Close the greased gear case of a robot's swinging wheel arm, and carry the outer ends of its shafts. From the pivot axis and the case's open face, the case is a rounded wedge: radius 15.5 at the pivot and 23.5 at the wheel axis, 59.7 away. On that line two fixed 2.5 mm gear pins stand 1 proud, at 15 and 35.3, and the wheel's 6 mm shaft end stands 1.7 proud at 59.7. Posts for 2.2 mm thread-forming screws lie at 10.5 behind the pivot, and at 78.7 along and 16 to each side. The arm swings on a 4 × 12 mm steel pin held here, which turns in a 4.2 mm saddle from 4.6 to 7 outside the face; a wall stands at 4.6. Inside, the motor's shaft ends 5.5 below the face. At peak the last gear mesh pushes with 36 N. Left and right arms are mirror images, two to a robot, so 200,000 covers a year.

Shaft distances decide how the gears wear, so I use glass-filled nylon, moulded as a 2 mm plate. It is symmetrical about the line of shafts, and one mould serves both arms.

The gear pins enter blind seats 1.1 deep, which also keep them from creeping out. The seat at 35.3 is round and locates. The one at 15 is a slot, 3.1 by 2.56, because two tight round seats would fight over the scatter in the pins' distance.

The wheel shaft runs in a plain 6.2 mm bore. A 1.5 mm pad outside keeps that bore closed, so grease stays in.

The pivot pin needs more grip than a 2 mm plate gives. A boss runs 4.4 inward, 1.1 short of the motor's shaft, and a second runs 2.3 outward. Together they hold 7.5 mm of the pin in a light press and leave 4.5 for the saddle.

The part in OpenSCAD (millimetres):

```openscad
// Arm cover. The origin is on the pivot axis, 14 inside the case's open face; x runs to the wheel axis, z outward.

$fn = 96;
eps = 0.01;

WALL = 2;
STEEP = 0.6;  // the draft of tall ribs, posts and deep cores
GATE_ROOM = 0.6;  // left free beyond the wheel shaft's end, for the vestige of its gate
SMALL_CLEAR = 2.4;
WHEEL_STAGES = [[0.5, 12, 48], [0.7, 12, 46], [0.8, 13, 48]];
function wheel_axle(k) =
    k == 0 ? 0 : wheel_axle(k - 1) + WHEEL_STAGES[k - 1][0] * (WHEEL_STAGES[k - 1][1] + WHEEL_STAGES[k - 1][2]) / 2;
WHEEL_AXLES = [for (k = [0:3]) wheel_axle(k)];
ARM_L = WHEEL_AXLES[3];
ARM_X = 125;
ARM_T = 14;
ARM_NOSE_R = 15.5;
ARM_TAIL_R = 23.5;
ARM_SCREWS = [[-10.5, 0], [ARM_L + 19, 16], [ARM_L + 19, -16]];
TRUNNION_D = 4;
WHEEL_PIN_D = 2.5;
PIN_SLOT = 0.6;
STUB_END = ARM_T + 1.7;
WELL_OUT = 146;
WELL_WALL = 2.4;

top = ARM_T + WALL;

// An upright round bar or bore from start to end
module round_bar(d, centre, start, end) {
    translate([centre[0], centre[1], start])
        cylinder(d = d, h = end - start);
}

// A chamfer at the mouth of an upright bore that runs on upward
module lead_in(d, centre, mouth, size = 0.4) {
    translate([centre[0], centre[1], mouth - eps])
        cylinder(r1 = d / 2 + size + eps, r2 = d / 2, h = size + eps);
}

// A round post that points down, d across at the tip
module boss(d, root, tip) {
    translate([0, 0, tip])
        cylinder(d1 = d, d2 = d + 2 * (root - tip) * tan(STEEP), h = root - tip);
}

module arm_plan() {
    hull() {
        circle(ARM_NOSE_R, $fn = 192);
        translate([ARM_L, 0])
            circle(ARM_TAIL_R, $fn = 192);
    }
}

// A slot with a chamfered mouth, for the first gear pin
module pin_slot(length, width, start, end, size) {
    ends = [-(length - width) / 2, (length - width) / 2];
    hull()
        for (x = ends)
            round_bar(width, [WHEEL_AXLES[1] + x, 0], start - eps, end);
    hull()
        for (x = ends)
            lead_in(width, [WHEEL_AXLES[1] + x, 0], start, size);
}

difference() {
    union() {
        translate([0, 0, ARM_T])
            linear_extrude(WALL) {
                arm_plan();
                for (i = [1, 2])
                    translate(ARM_SCREWS[i])
                        circle(d = 5.4);
            }
        boss(8, ARM_T + eps, 9.6);
        round_bar(8.5, [0, 0], top - eps, WELL_OUT - WELL_WALL - 0.3 - ARM_X);
        round_bar(10, [ARM_L, 0], top - eps, top + 1.5);
    }
    round_bar(TRUNNION_D - 0.04, [0, 0], 10.8, top + 4);

    // Blind seats carry the far ends of the gear pins and keep them in; the first is a slot, which takes up the scatter of their distance
    pin_slot(WHEEL_PIN_D + PIN_SLOT, WHEEL_PIN_D + 0.06, ARM_T, top - 0.9, 0.3);
    round_bar(WHEEL_PIN_D, [WHEEL_AXLES[2], 0], ARM_T - eps, top - 0.9);
    round_bar(6.2, [ARM_L, 0], ARM_T - eps, STUB_END + GATE_ROOM);
    lead_in(6.2, [ARM_L, 0], ARM_T, 0.3);
    lead_in(WHEEL_PIN_D, [WHEEL_AXLES[2], 0], ARM_T, 0.3);

    for (c = ARM_SCREWS)
        round_bar(SMALL_CLEAR, c, ARM_T - eps, top + eps);
}
```
